Outer body of a robotic mower. It takes every collision (8.3 kg at 0.39 m/s, 0.6 J) and must move so that sensors notice.

From the ground under the drive axle's middle, x to the tail:
- Four rubber posts end at z 180. The rear two, x 270, y ±52, take M4 screws. The front two, x -107, y ±94, carry 8 mm spacers, 8 mm long, under 12 mm washers; there the nose should rise 5 to 6 mm.
- Control console: x -83 to 100, y ±42, up to z 200. It ends the shell's travel after 5 mm.
- Drive wheels: tops at z 211, between y ±149 and ±175.
- Two sensors below read 10 x 3 mm magnets at x -40, y ±88.
- A 3 mm hinge pin, 80 mm long, lies across at x 200, z 206, for lid and stop button.
- A top cover and a trim ring close it from above. A bumper with two 4 mm pins, at y ±75, z 92, covers the nose.
- The lid (the program's hatch) is held shut by a 10 x 3 mm magnet in the shell at x 118, y 0, its top at z 199.8. Behind the lid, a rear panel takes four 4.2 mm screws from below: three at x 189.5, y 0 and ±35.5, one at x 216, y 0.
- The stop button's stem goes down through the deck at x 272, y 22. A 10 mm spring at x 277, y 0 lifts the button.
- Charging port in the tail: y ±54, z 144 to 171, back to x 364.
- Sun, rain, parcel knocks; 60,000 a year.

A shell that is itself the sensor has to be one stiff piece, so I mould it whole in ASA, 3.5 mm thick for the knocks and weatherproof in its own colour.

A flat deck, z 179 to 182.5, ties the sides together and sits on the posts. At the rear it is screwed down. At the front, 8.3 mm holes ride on the spacers, whose ends stand at z 188, so the nose can rise 5.5 mm before the washers stop it.

The deck's opening leaves 5 mm round the console, which sets the travel in a collision. Two more openings let the wheels through, since their tops stand 28.5 mm above the deck. Shallow bosses hold the magnets over the sensors, and open saddles take the hinge pin from above.

Fourteen slots catch the cover and the trim, so no screws show. Slides in the mould form the wheel windows in the sides and two holes that locate the bumper.

The model, in build123d:

```python
"""Body shell."""

import math
from functools import cache
from build123d import *

WALL, SKIN, SHELL_WALL = 3, 2.5, 3.5     # structural mouldings, covers, the shell that takes the knocks
DRAFT = 1
COVE = WALL / 2
CLEAR = 4.6
HOOK_T, BARB = 1.8, 0.7
GLUE = 0.1
SIDES = (-1, 1)
FLANGE_Z = 152
RIM_Z = FLANGE_Z + WALL
CONSOLE_X, CONSOLE_Y = (-83, 100), 42
POSTS = [(x, s * y) for x, y in [(-107, 94), (270, 52)] for s in SIDES]
SWITCH_AT = (272, 22)
SHELL_FOOT = [(-211, 0), (-208, -53), (-196, -105), (-171, -151), (-131, -181), (-92, -190), (-52, -194), (0, -195), (52, -194), (88, -191), (121, -187), (175, -179), (241, -166), (316, -146), (389, -97), (418, 0)]
SHELL_CREASE = [(-198, 0, 160), (-195, -51, 160), (-183, -101, 160), (-160, -146, 160), (-125, -174, 160), (-91, -182, 175), (-52, -187, 201), (0, -188, 212), (52, -186, 200), (87, -183, 177), (119, -180, 165), (172, -172, 166), (237, -156, 168), (299, -126, 171), (345, -74, 174), (362, 0, 175)]
NOSE_STEP = [10, 10, 9, 6, 1] + [0] * 11   # how far the nose stands out below its shoulder
FOOT_Z, SHOULDER_Z = 35, 127
SHELL_HEM = [[(-280, 64), (-184, 64)], [(-184, 64), (-175, 62), (-166, 55), (-158, 52)], [(-158, 52), (-80, 45), (0, 41.5), (45, 46), (78, 58)], [(78, 58), (86, 70), (96, 80), (110, 85)], [(110, 85), (221, 115), (292, 133), (400, 163), (440, 175)]]
WINDOW_ARCH = [(-100, 108), (-93, 143), (-76, 169), (-48, 192), (0, 204), (54, 187), (78, 166), (95, 138)]
WINDOW_SILL = [(90, 128), (54, 115), (21, 104), (0, 101), (-49, 101), (-93, 102)]
COVER_EDGE = [(-184, 0, 168), (-181, -47, 168), (-170, -93, 168), (-150, -134, 168), (-120, -161, 169), (-89, -171, 186), (-51, -177, 213), (0, -179, 225), (51, -177, 213), (86, -173, 188), (118, -169, 175), (170, -160, 175), (231, -143, 177), (289, -112, 178), (328, -65, 180), (340, 0, 181)]
TRIM_EDGE = [(-118, 0, 203), (-115, -22, 203), (-106, -43, 204), (-92, -60, 205), (-73, -72, 207), (-52, -78, 208), (-28, -80, 209), (3, -80, 209.5), (38, -80, 209.5), (72, -79, 209), (106, -78, 208), (148, -75, 206.5), (192, -70, 204), (228, -56, 202), (250, -30, 200), (258, 0, 199.5)]
HATCH_EDGE = [(-95, 0), (-93, -14), (-87, -27), (-77, -38), (-63, -46), (-46, -49.5), (-25, -50), (5, -50), (38, -50), (72, -50), (106, -50), (146, -50), (186, -48), (218, -38), (237, -20), (243, 0)]
DECK_EDGE = [(-128, 0), (-127, -32), (-125, -66), (-119, -98), (-100, -111), (-72, -113), (-40, -113), (0, -113), (45, -113), (80, -113), (112, -112), (160, -108), (215, -98), (266, -78), (297, -46), (307, 0)]
DECK_Z, POST_H, FLOAT = 179, 25, 5       # underside of the shell's deck, the posts' height, its travel on them
DECK_TOP, POST_TOP = DECK_Z + SHELL_WALL, RIM_Z + POST_H
SPACER_D = 8
HATCH_TOP, HATCH_CROWN = 221.3, 3.2
SEAM_X = 181.3
HINGE_X = 200
HINGE_Z = 206
NECK_R = (HINGE_X - SEAM_X, 24.6)
NECK_Y = (7, 30)
HINGE_SADDLES = [(3.5, 6.7), (33.7, 37.7)]
HINGE_D = 3
HINGE_L = 80
SPRING_X = 277
PANEL_BOSSES = [(189.5, -35.5), (189.5, 0), (189.5, 35.5), (216, 0)]
HATCH_RESTS, SHELL_MAGNETS = [(130, -36), (130, 36)], [(-40, -88), (-40, 88)]
CATCH = (118, 0, 201)
CATCH_GAP = 1.2
BUMPER_PINS = [(-75, 92), (75, 92)]
PORT_Y = 54
PORT_Z = 157.5
PORT_H = 27


def tan(degrees):
    return math.tan(math.radians(degrees))


def pin(d, z0, z1, at=(0, 0)):
    return Solid.make_cylinder(d / 2, abs(z1 - z0), Plane((*at, min(z0, z1))))


def cone(d, z0, z1, at=(0, 0), draft=DRAFT):
    """A round boss, d across at z0, that narrows toward z1."""
    way = Plane((*at, z0), z_dir=(0, 0, 1 if z1 > z0 else -1))
    return Solid.make_cone(d / 2, d / 2 - abs(z1 - z0) * tan(draft), abs(z1 - z0), way)


def brick(xs, ys, zs):
    return Solid.make_box(*(abs(b - a) for a, b in (xs, ys, zs)), Plane(tuple(min(v) for v in (xs, ys, zs))))


def outline(points, r=0):
    """A flat face with these corners, rounded by r."""
    face = Face(Wire.make_polygon([(x, y, 0) for x, y in points]))
    face = face if face.normal_at().Z > 0 else Face(Wire.make_polygon([(x, y, 0) for x, y in points[::-1]]))
    return face.fillet_2d(r, face.vertices()) if r else face


def oblong(xs, ys, r=0):
    return outline([(xs[0], ys[0]), (xs[1], ys[0]), (xs[1], ys[1]), (xs[0], ys[1])], r)


def prism(face, z0, z1, draft=0):
    """The face at z0, drawn to z1; with draft it narrows on the way."""
    face = face if face.normal_at().Z > 0 else -face
    rise = Vector(0, 0, abs(z1 - z0))
    solid = Solid.extrude_taper(face, rise, draft) if draft else Solid.extrude(face, rise)
    return (solid if (z1 > z0) == (solid.center().Z > 0) else solid.mirror(Plane.XY)).translate((0, 0, z0))


def rib(a, b, t, z0, z1, draft=0.6):
    """A drafted wall, t thick at z0, from a to b in plan."""
    a, b = Vector(a), Vector(b)
    side = (b - a).normalized().cross(Vector(0, 0, t / 2))
    return prism(outline([(p.X, p.Y) for p in (a + side, b + side, b - side, a - side)]), z0, z1, draft)


def side_face(runs):
    """A face in the side view (x, z) from runs of points: straight with two, smooth with more."""
    runs = [[Vector(x, 0, z) for x, z in run] for run in runs]
    edges = [Edge.make_line(*run) if len(run) == 2 else Edge.make_spline(run) for run in runs]
    edges += [Edge.make_line(a[-1], b[0]) for a, b in zip(runs, runs[1:] + runs[:1]) if (a[-1] - b[0]).length > 1e-6]
    return Face(Wire(edges))


def across(face, y0, y1):
    return Solid.extrude(face.translate((0, y0, 0)), (0, y1 - y0, 0))


def both(shape):
    return [shape, shape.mirror(Plane.XZ)]


def notch(d, z, to, at=0):
    """A slot for a pin d across, seen along the pin: round at the height z, open toward the height to."""
    way, flare = math.copysign(1, to - z), abs(to - z) * tan(1.5)
    left, right = Vector(at - d / 2, z), Vector(at + d / 2, z)
    return Face(Wire([Edge.make_three_point_arc(left, (at, z - way * d / 2), right), *Wire.make_polygon([right, (right.X + flare, to), (left.X - flare, to), left], close=False).edges()]))


def hook_slot(width, z0, z1):
    """The slot for a hook, with room behind it to bend."""
    return brick((-HOOK_T - BARB - 0.5, 0.1), (-width / 2 - 0.5, width / 2 + 0.5), (z0, z1))


def half_line(points):
    ends = [Vector(0, points[1].Y, 0), Vector(0, -points[-2].Y, 0)]
    return Edge.make_spline(points, ends, parameters=list(range(len(points))), scale=False)


def ring(points, z=None):
    """The ring through these points, with one more between each two."""
    line = half_line([Vector(p[0], p[1], p[2] if z is None else z) for p in points]).geom_adaptor()
    return [Vector(line.Value(k / 2)) for k in range(2 * len(points) - 1)]


def ring_wire(points):
    left = half_line(points)
    return Wire([left, left.mirror(Plane.XZ)])


def tangents(points):
    flip = lambda p: Vector(p.X, -p.Y, p.Z)
    closed = [flip(points[1]), *points, flip(points[-2])]
    return [((c - b).normalized() + (b - a).normalized()).normalized() for a, b, c in zip(closed, closed[1:], closed[2:])]


def shifted(points, out=0.0, up=0.0, z=None):
    """The ring moved outward in plan, and up or to the height z."""
    ways = [Vector(t.Y, -t.X, 0).normalized() for t in tangents(points)]
    return [p + w * out + Vector(0, 0, up if z is None else z - p.Z) for p, w in zip(points, ways)]


def between(a, b, share):
    return [p + (q - p) * share for p, q in zip(a, b)]


def blend(a, b, c, d, steps=5):
    """Rings on a smooth curve from a to d that leaves toward b and arrives from c."""
    shares = [k / steps for k in range(steps + 1)]
    return [[p * (1 - t) ** 3 + q * 3 * t * (1 - t) ** 2 + r * 3 * t * t * (1 - t) + s * t ** 3 for p, q, r, s in zip(a, b, c, d)] for t in shares]


def inside(bands, wall):
    """The same bands one wall further in. They run upward and inward; the first ring keeps its height."""
    rings = [bands[0][0]] + [r for band in bands for r in band[1:]]
    moved = []
    for k, here in enumerate(rings):
        spans = [(rings[j], rings[j + 1]) for j in (k - 1, k) if 0 <= j < len(rings) - 1]
        row = []
        for i, (p, t) in enumerate(zip(here, tangents(here))):
            normals = [t.cross(b[i] - a[i]).normalized() for a, b in spans]
            first, last = normals[0], normals[-1]
            row.append(p - (first + last) * (wall / (1 + first.dot(last))))
        moved.append(row)
    moved[0] = [Vector(q.X, q.Y, p.Z) for p, q in zip(rings[0], moved[0])]
    starts = [sum(len(b) - 1 for b in bands[:k]) for k in range(len(bands))]
    return [moved[s:s + len(band)] for s, band in zip(starts, bands)]


def skin(bands, caps=()):
    """The solid inside these bands of rings and flat caps."""
    faces = [f for band in bands for f in Shell.make_loft([ring_wire(r) for r in band], len(band) == 2).faces()]
    return Solid(Shell(faces + [Face(ring_wire(r)) for r in caps])).fix()


def chain(*rings):
    return [[a, b] for a, b in zip(rings, rings[1:])]


def eased(bands, k, leg):
    """The same bands, with the corner between band k and the next rounded over so long a leg."""
    first, second, corner = bands[k], bands[k + 1], bands[k][-1]
    a, b = ([p + (q - p) * min(0.4, leg / (q - p).length) for p, q in zip(corner, far)] for far in (first[-2], second[1]))
    cove = blend(a, between(a, corner, 0.6), between(b, corner, 0.6), b, 3)
    return [*bands[:k], first[:-1] + cove[:1], cove, cove[-1:] + second[1:], *bands[k + 2:]]


@cache
def shell_bands(wall=0.0):
    """The shell's face from its foot to its flat deck, or the face that lies so far inside it."""
    foot, crease, edge = ring(SHELL_FOOT, FOOT_Z), ring(SHELL_CREASE), ring(COVER_EDGE)
    proud = ring([(x - step, y * (1 + step / 500), z) for (x, y, z), step in zip(SHELL_CREASE, NOSE_STEP)])
    shoulder = [p + (q - p) * ((SHOULDER_Z - FOOT_Z) / (q.Z - FOOT_Z)) for p, q in zip(foot, proud)]
    under = [c + (s - p) * 0.62 + Vector(-0.1 * (c.X - p.X), 0, 0) for c, s, p in zip(crease, shoulder, proud)]
    bands = [[foot, shoulder], blend(shoulder, between(shoulder, proud, 0.42), under, crease, 6),
             *chain(crease, shifted(edge, 1.2, -0.15), shifted(edge, -9, -0.15), ring(DECK_EDGE, DECK_TOP))]
    if wall:
        bands = inside(bands, wall)
        bands[-1][-1] = shifted(ring(DECK_EDGE, DECK_TOP - wall), -0.4)
    return bands


def hem_cutter(up=0.0):
    """All that lies below the shell's lower edge, with the notch for the charging port."""
    below = across(side_face([[(x, z + up) for x, z in run] for run in SHELL_HEM] + [[(440, -20), (-280, -20)]]), -260, 260)
    top = PORT_Z + PORT_H / 2 + 1.5 + up
    notch = outline([(-PORT_Y - 35, 130), (PORT_Y + 35, 130), (PORT_Y + 5, top), (-PORT_Y - 5, top)], 9)
    return below.fuse(Plane.YZ * prism(notch, 325, 420))


def window_cutter(reach=-202, more=0.0):
    """The left wheel window, with its bevelled reveal."""
    front, rear = [WINDOW_SILL[-1], (-98, 103.5), WINDOW_ARCH[0]], [WINDOW_ARCH[-1], (94.5, 132), WINDOW_SILL[0]]
    at = lambda y, k: side_face([[(x * (1 + (k + more) / 97), 148 + (z - 148) * (1 + (k + more) / 52)) for x, z in run] for run in (WINDOW_ARCH, rear, WINDOW_SILL, front)]).translate((0, y, 0))
    reveal = Solid.make_loft([at(-174, -8).outer_wire(), at(-198, 4).outer_wire()], True)
    return reveal.fuse(Solid.make_loft([at(-198, 4).outer_wire(), at(reach, 4 + (-198 - reach) * tan(2)).outer_wire()], True))


def console_plan(gap=0.0):
    """The console in plan: round in front like the hatch."""
    (x0, x1), y = CONSOLE_X, CONSOLE_Y
    face = oblong((x0 - gap, x1 + gap), (-y - gap, y + gap))
    face = face.fillet_2d(y - 4 + gap, face.vertices().sort_by(Axis.X)[:2])
    return face.fillet_2d(12 + gap, face.vertices().sort_by(Axis.X)[-2:])


def hook_places(points, stations, out):
    """Hooks on a ring, both sides, that catch under the deck with their barbs toward the middle; each with the ring's height."""
    moved, ways = shifted(points, out), tangents(points)
    return [(Location((moved[k].X, -s * moved[k].Y, DECK_Z - 0.05), (0, 0, -s * (math.degrees(math.atan2(ways[k].Y, ways[k].X)) + 90))), moved[k].Z) for k in stations for s in SIDES]


def cover_hooks():
    return hook_places(ring(TRIM_EDGE), (9, 15, 20, 24), -9.9)


def trim_hooks():
    return hook_places(ring(HATCH_EDGE, 0), (13, 17, 22), 0.8)


def bumper_holes(reach=-215):
    return [Plane.YZ * pin(4.2, reach, -190, at) for at in BUMPER_PINS]


@cache
def make_body_shell():
    outer, inner = shell_bands(), eased(eased(shell_bands(SHELL_WALL), 2, COVE), 1, COVE)
    with BuildPart() as shell:
        add(skin(outer + inner + [[outer[0][0], inner[0][0]]], [outer[-1][-1], inner[-1][-1]]))
        add(hem_cutter(), mode=Mode.SUBTRACT)
        add(both(window_cutter()), mode=Mode.SUBTRACT)
        # the deck: openings for wheels, console and the button's stem, room for the hatch's necks, slots for hooks, screw holes, the posts' seats
        add(both(prism(oblong((-96, 96), (-166, -106), 10), 160, 240)), mode=Mode.SUBTRACT)
        add(prism(console_plan(FLOAT), 170, 190), mode=Mode.SUBTRACT)
        add([place * hook_slot(8, -2, 5) for place, _ in cover_hooks() + trim_hooks()], mode=Mode.SUBTRACT)
        add(both(brick((HINGE_X - 10, HINGE_X + 10), (NECK_Y[0] - 2, NECK_Y[1] + 1.2), (DECK_Z - 1.5, DECK_Z + 1))))
        add(bumper_holes() + both(Plane.XZ * pin(2 * NECK_R[1] + 1.2, NECK_Y[0], NECK_Y[1] + 0.5, (HINGE_X, HINGE_Z)) & brick((170, 230), (-40, 40), (DECK_Z, DECK_TOP + 1))), mode=Mode.SUBTRACT)
        add([pin(CLEAR, 178, 185, at) for at in POSTS[2:] + PANEL_BOSSES] + [pin(12, 178, 185, SWITCH_AT)] + [pin(15.4, 178, POST_TOP, at) for at in POSTS[2:]], mode=Mode.SUBTRACT)
        add([hole for at in POSTS[:2] for hole in (pin(SPACER_D + 0.3, 178, 185, at), pin(17, 178, POST_TOP, at))], mode=Mode.SUBTRACT)
        # saddles and end stops for the hinge pin, rests for the hatch, the spring's seat and the magnets' pockets
        add([saddle for ys in HINGE_SADDLES for saddle in both(prism(oblong((HINGE_X - 5, HINGE_X + 7), ys), DECK_TOP - 0.5, HINGE_Z + 1.4, 0.6))])
        add(both(rib((HINGE_X, HINGE_SADDLES[1][0] + 1), (HINGE_X, HINGE_L / 2 + 2.4), 2.6, DECK_TOP - 0.5, HINGE_Z + 1)))
        add(Plane.XZ * prism(notch(HINGE_D + 0.2, HINGE_Z + 0.08, HINGE_Z + 3, HINGE_X), -HINGE_L / 2 - 0.2, HINGE_L / 2 + 0.2), mode=Mode.SUBTRACT)
        for x, y in HATCH_RESTS:
            top = hatch_height(x + 4, abs(y) + 1) - SKIN - 0.02
            add([rib((x - 4.3, y), (x + 4.3, y), 2.4, DECK_TOP - 0.5, top), rib((x, y - 4), (x, y + 4), 2.4, DECK_TOP - 0.5, top - 4)])
        add([cone(14, DECK_TOP - 0.5, DECK_TOP + 3, at) for at in SHELL_MAGNETS + [(SPRING_X, 0)]])
        add([pin(10 + GLUE, DECK_TOP, DECK_TOP + 4, at) for at in SHELL_MAGNETS] + [pin(10.6, DECK_TOP, DECK_TOP + 4, (SPRING_X, 0))], mode=Mode.SUBTRACT)
        top = CATCH[2] - CATCH_GAP
        add(cone(14.6, DECK_TOP - 0.5, top, CATCH[:2]))
        add([pin(10 + GLUE, top - 3, top + 1, CATCH[:2]), cone(8.8, top, DECK_TOP, CATCH[:2])], mode=Mode.SUBTRACT)
    return shell.part


def hatch_height(x, y):
    """The crowned face that hatch and rear panel share."""
    return HATCH_TOP - ((x - 10) / 65) ** 2 * (1 if x > 10 else 0.7) - HATCH_CROWN * (y / 50) ** 2


result = make_body_shell()
```
